A prosthetic index finger must swing sideways to meet the thumb. The part wanted here carries the finger's knuckle pivots and swings with it.

From the knuckle axis, x toward the tip and z toward the palm:

- The swing axis is normal to a plate, at x = -18.5. The plate's back has a recess 0.8 mm deep, with its floor at z = -10.1 and the metal under it toward the palm. The part lies on that floor, on a pivot that needs a 4 mm hole.
- Round that axis the plate's recess is free to a 4.5 mm radius. Two straight walls, 3 mm behind the axis, stop the swing at 10 degrees inward and 14 outward.
- Two pivot lugs, outer faces 26 mm apart, z from -3.2 to 10.7, end in front at x = 2.5.
- The finger lands on the part's front at x = 4.5.
- Stump and links need 23 mm between the lugs, and one link enters from the palm side. In a fist the back of that link swings to x = -9.6 at z = 18.2; it is farther back below that height, and farther forward above it.
- Load: 89 N toward the palm at the knuckle, plus 0.53 N m that adds to it at the plate.

Yearly need: 50. Worn daily, with sweat.

One pivot in the middle must hold the whole finger, so the two arms end in a cross bar with a round lobe about the hole. The lobe has a 4.2 mm radius: it turns freely in the 4.5 mm recess and leaves 2.2 mm of steel round the hole. The bar is 6 mm wide, which puts its straight rear edge 3 mm behind the axis. That edge lands flat on either wall and needs no separate stop.

The part is a strip of 2 mm 420 stainless, laser-cut, bent twice at a 3 mm inside radius and then hardened. The highest stress I find is where the arms have narrowed to 1.5 mm, 6 mm behind the knuckle: (89 × 6 + 530) / (2 × 1.0 mm³) = 532 MPa. Unhardened sheet would bend there. At the bar the arms are 3.2 mm wide and see about 450 MPa.

A loop over the palm side, welded in its middle, keeps the legs from spreading and lets the link in.

CAD program (FreeCAD, mm):

```python
"""Index frame."""

import math

import FreeCAD as App
import Part
from FreeCAD import Vector

SHEET = 2.0
BEND_R = 1.5 * SHEET
BEND_OUT = BEND_R + SHEET
NOOK = 0.5
FRAME_BOTTOM = -12.1
FRAME_FRONT = 4.5
KNEE = FRAME_FRONT - BEND_OUT  # where arm and loop sweep round into the leg
STRIP = 1.5  # width of legs and loop, and thickness of the lugs
ARM_WIDTH = 3.2
ARM_STEP = -7.5
STEP_RUN = 1.5
ARM_NOOK = 1.0
HEEL_ROUND = 1.5
LOOP_ROUND = 2.5
SWIVEL_HOLE = 4.0
LOBE_R = 4.2
WIDTH = 26
ARM = 26
BAR = 6.0
LOOP = 16
TOP = 20.2


def both_sides(side):
    return side + [(x, -y, *radius) for x, y, *radius in reversed(side)]


def outline(points, z):
    """A polygon face at height z; a point (x, y, r) is a rounded corner."""
    corners = [Vector(p[0], p[1], z) for p in points]
    count = len(points)
    bends = []
    for i, point in enumerate(points):
        corner = corners[i]
        if len(point) == 2:
            bends.append((corner, None, corner))
            continue
        r = point[2]
        u = (corners[i - 1] - corner).normalize()
        v = (corners[(i + 1) % count] - corner).normalize()
        half_angle = u.getAngle(v) / 2
        reach = r / math.tan(half_angle)
        middle = (u + v).normalize() * (r / math.sin(half_angle) - r)
        bends.append((corner + u * reach, corner + middle, corner + v * reach))

    edges = []
    for i, (start, middle, end) in enumerate(bends):
        if middle is not None:
            edges.append(Part.Arc(start, middle, end).toShape())
        edges.append(Part.LineSegment(end, bends[(i + 1) % count][0]).toShape())
    return Part.Face(Part.Wire(edges))


def frame_base():
    """A flat U: the bar, and two arms that step in to the width of the legs."""
    rear, half = FRAME_FRONT - ARM, WIDTH / 2
    step = max(ARM_STEP, rear + BAR + 2 * ARM_NOOK)
    face = outline(both_sides([
        (rear, half, HEEL_ROUND),
        (KNEE, half),
        (KNEE, half - STRIP),
        (step + STEP_RUN, half - STRIP, ARM_NOOK),
        (step, half - ARM_WIDTH, NOOK),
        (rear + BAR, half - ARM_WIDTH, ARM_NOOK),
    ]), FRAME_BOTTOM)
    return face.extrude(Vector(0, 0, SHEET))


def frame_loop():
    rear, half = FRAME_FRONT - LOOP, WIDTH / 2
    face = outline(both_sides([
        (rear, half, LOOP_ROUND),
        (KNEE, half),
        (KNEE, half - STRIP),
        (rear + STRIP, half - STRIP, LOOP_ROUND - STRIP),
    ]), TOP)
    return face.extrude(Vector(0, 0, -SHEET))


def index_base(bore=SWIVEL_HOLE):
    swivel_point = Vector(FRAME_FRONT - ARM + BAR / 2, 0, FRAME_BOTTOM)
    lobe = Part.makeCylinder(LOBE_R, SHEET, swivel_point)
    hole = Part.makeCylinder(bore / 2, SHEET + 2, swivel_point - Vector(0, 0, 1))
    return frame_base().fuse(lobe).cut(hole)


def frame_leg():
    low, high = FRAME_BOTTOM + BEND_OUT, TOP - BEND_OUT
    inside = FRAME_FRONT - SHEET

    def at(x, z):
        return Vector(x, WIDTH / 2, z)

    def line(a, b):
        return Part.LineSegment(a, b).toShape()

    def bend(a, b, radius, z, side):
        d = radius * math.sqrt(0.5)
        return Part.Arc(a, at(KNEE + d, z + side * d), b).toShape()

    profile = Part.Wire([
        bend(at(KNEE, FRAME_BOTTOM), at(FRAME_FRONT, low), BEND_OUT, low, -1),
        line(at(FRAME_FRONT, low), at(FRAME_FRONT, high)),
        bend(at(FRAME_FRONT, high), at(KNEE, TOP), BEND_OUT, high, 1),
        line(at(KNEE, TOP), at(KNEE, TOP - SHEET)),
        bend(at(KNEE, TOP - SHEET), at(inside, high), BEND_R, high, 1),
        line(at(inside, high), at(inside, low)),
        bend(at(inside, low), at(KNEE, FRAME_BOTTOM + SHEET), BEND_R, low, -1),
        line(at(KNEE, FRAME_BOTTOM + SHEET), at(KNEE, FRAME_BOTTOM)),
    ])
    return Part.Face(profile).extrude(Vector(0, -STRIP, 0))


base = index_base()
leg = frame_leg()
other_leg = leg.mirror(Vector(0, 0, 0), Vector(0, 1, 0))

result = base.multiFuse([leg, other_leg, frame_loop()]).removeSplitter()
Part.show(result)
```
